This is the right wall of a tracked robot's hull. It carries one track frame and that track's drive. Positions are y to the rear from the chassis middle and z up from the ground; the wall's outer face is 185 from the centre line.

- Closes the edge of a trough of 3 mm mild steel: front y -415, rear y 410, floor z 110, with a 35 x 35 slope at the lower front. The two become one rigid box.
- A lid on foam lies at z 323. Its M5 screws stand 158 from the centre line at y -390, -322, -120, 110, 340 and 385, and enter from above.
- Track frame: four M10 bolts at (-262, 215), (-230, 175), (-30, 255), (125, 255).
- Drive: a 60 mm bearing housing at (325, 222), with four M8 screws on an 80 circle at 45°.
- A cable clip's M5 screw inside at (-60, 272).
- Worst load: 2060 N upward, 90 outboard; 70 N m from the drive.
- Wet soil and spray. 20 a year.

The trough is mild steel and the joint must be rigid and tight, so I weld, and choose S235 for this wall too. The load gives 2060 N x 0.09 m = 185 N m. Over the 60 mm between the upper bolts and the mean height of the lower ones, the two lower bolts pull about 1.5 kN each. I take 5 mm sheet, which also holds six turns of an M5 thread, so the lid and clip screws need no nuts.

The blank is laser-cut with all its holes and follows the trough's outline. Its top is bent inward into a 40 mm flange, which stiffens the edge and carries the lid's six threads. These lie 27 from the outer face, clear of the bend's 11 mm outside radius. The flange stops 3 mm short at each end, to pass between the trough's front and rear walls. Bolt holes are 11 and 9; the 60 mm hole takes the bearing housing. The outer edges are broken by 0.25 for hands and paint. It is coated after welding.

CAD program (build123d, mm):

```python
"""Hull side right."""

import math
from dataclasses import dataclass
from build123d import *

PITCH = {2.5: 0.45, 3: 0.5, 4: 0.7, 5: 0.8, 6: 1, 8: 1.25, 10: 1.5, 16: 1.5}
CLEAR = {2.5: 2.9, 3: 3.4, 4: 4.5, 5: 5.5, 6: 6.6, 8: 9, 10: 11}
EDGE_BREAK = 0.25  # on cut edges that a hand meets
HULL_W, HULL_FRONT, HULL_REAR, HULL_FLOOR, HULL_TOP, CHIN = 370, -415, 410, 110, 323, 35
TUB_T = 3
SIDE_T = 5
SIDE_FLANGE = 40
SPACER_X = 158
SPACER_Y = (-322, -120, 110, 340)
LID_SCREW_Y = (-390, 385)
P_CLIP = (12, 1.6, 8, 5.3)  # width, band, its screw beyond the bore, hole
LOOM_D, WALL_CLIP_Y, UNDER_LID = {1: 15, -1: 22}, -60, HULL_TOP - 32  # diameters of the left and right cable loom; y of their clips on the walls; height of the right loom's middle
SPROCKET = (325, 222)
STAYS = [(-262, 215), (-230, 175), (-30, 255), (125, 255)]
CARRIER_FLANGE = (100, 8)
CARRIER_D = 60
CARRIER_R = 40
DOWN = (Align.CENTER, Align.CENTER, Align.MAX)
CUT = Mode.SUBTRACT


def polar(r, degrees):
    return r * math.cos(math.radians(degrees)), r * math.sin(math.radians(degrees))


def ring(r, count, start=0):
    return [polar(r, start + 360 * k / count) for k in range(count)]


def above(z):
    return Plane.XY.offset(z)


def folded(points, t, radius):
    """The section of a bent sheet: points run along one face, and the sheet lies on their left."""
    points = [Vector(p) for p in points]
    ways = [(b - a).normalized() for a, b in zip(points, points[1:])]
    left = [Vector(-w.Y, w.X) for w in ways]
    other = [p + (m + n) * (t / (1 + m.dot(n))) for p, m, n in zip(points, left[:1] + left, left + left[-1:])]
    with BuildSketch(mode=Mode.PRIVATE) as section:
        with BuildLine():
            Polyline(*points, *reversed(other), close=True)
        make_face()
        for p, q, a, b in zip(points[1:], other[1:], ways, ways[1:]):
            inside, outside = (q, p) if a.cross(b).Z > 0 else (p, q)
            fillet(section.vertices().sort_by_distance(inside)[0], radius)
            fillet(section.vertices().sort_by_distance(outside)[0], radius + t)
    return section.sketch_local


@dataclass
class Holes:
    """Holes that start in a face and run against its normal. kind: drill, tap or ream. head: counterbore (diameter, depth)."""

    name: str
    face: Plane
    at: list
    d: float
    depth: float
    kind: str = "drill"
    blind: bool = False
    head: tuple = None
    sink: float = 0
    fine: float = 0

    @property
    def pitch(self):
        return self.fine or PITCH[self.d] if self.kind == "tap" else 0

    @property
    def core(self):
        """The drill that goes before a tap or reamer."""
        return {"tap": round(self.d - self.pitch, 2), "ream": round(self.d - 0.2, 1)}.get(self.kind, self.d)

    @property
    def drilled(self):
        """How deep the drill's full diameter goes in a blind hole."""
        return self.depth + {"tap": 2 * self.pitch, "ream": 1}.get(self.kind, 0)


def tapped(name, face, at, m, depth, blind=True):
    return Holes(name, face, at, m, depth, "tap", blind)


def drill(*patterns):
    """Cuts patterns of holes in the piece that is being built."""
    for h in patterns:
        with Locations(h.face), Locations(*h.at):
            Cylinder(h.d / 2, h.depth, align=DOWN, mode=CUT)
            if h.blind and h.kind != "drill":
                Cylinder(h.core / 2, h.drilled, align=DOWN, mode=CUT)
            if h.head:
                Cylinder(h.head[0] / 2, h.head[1], align=DOWN, mode=CUT)
            if h.sink:
                Cone(h.d / 2, h.sink / 2, (h.sink - h.d) / 2, align=DOWN, mode=CUT)


CARRIER_HOLES = Holes("gearbox screws", above(CARRIER_FLANGE[1]), ring(CARRIER_R, 4, 45), CLEAR[8], CARRIER_FLANGE[1])


def shifted(centre, offset):
    return centre[0] + offset[0], centre[1] + offset[1]


TUB_LINE = [(HULL_FRONT, HULL_TOP), (HULL_FRONT, HULL_FLOOR + CHIN), (HULL_FRONT + CHIN, HULL_FLOOR), (HULL_REAR, HULL_FLOOR), (HULL_REAR, HULL_TOP)]


def clip_eye(d):
    """The middle of a P-clip's bore, x and z from the foot of its screw."""
    return -d / 2 - P_CLIP[2], d / 2 + P_CLIP[1]


def hull_side_threads(side):
    return tapped("lid and deck", above(HULL_TOP), [(side * SPACER_X, y) for y in SPACER_Y + LID_SCREW_Y], 5, SIDE_T, blind=False)


def wall_clip_seat(side):
    """On the inside of a hull side; the clip's bore stands over its screw."""
    return Plane((side * (HULL_W / 2 - SIDE_T), WALL_CLIP_Y, UNDER_LID + clip_eye(LOOM_D[-1])[0]), (0, 0, -1), (-side, 0, 0))


def wall_clip_thread(side):
    return tapped("loom clip", wall_clip_seat(side), [(0, 0)], 5, SIDE_T, blind=False)


def make_hull_side_left(broken=True):
    x, shoulder = HULL_W / 2, HULL_TOP - 2.2 * SIDE_T - 2
    outside = Plane.YZ.offset(x)
    with BuildPart() as side:
        with BuildSketch(outside):
            Polygon((HULL_FRONT, shoulder), *TUB_LINE[1:4], (HULL_REAR, shoulder), align=None)
        extrude(amount=-SIDE_T)
        if broken:
            chamfer(side.faces().sort_by(Axis.X)[-1].edges().sort_by(Axis.Z)[:-1], EDGE_BREAK)
        flange = folded([(x, shoulder), (x, HULL_TOP), (x - SIDE_FLANGE, HULL_TOP)], SIDE_T, 1.2 * SIDE_T)
        extrude(Plane.XZ.offset(-HULL_FRONT - TUB_T) * flange, HULL_REAR - HULL_FRONT - 2 * TUB_T, (0, 1, 0))
        drill(hull_side_threads(1), wall_clip_thread(1), Holes("stays", outside, STAYS, CLEAR[10], SIDE_T), Holes("carrier", outside, [SPROCKET], CARRIER_D, SIDE_T),
              Holes("gearbox screws", outside, [shifted(SPROCKET, p) for p in CARRIER_HOLES.at], CLEAR[8], SIDE_T))
    return side.part


broken = True

with BuildPart() as side:
    add(mirror(make_hull_side_left(broken), Plane.YZ, mode=Mode.PRIVATE))

result = side.part
```
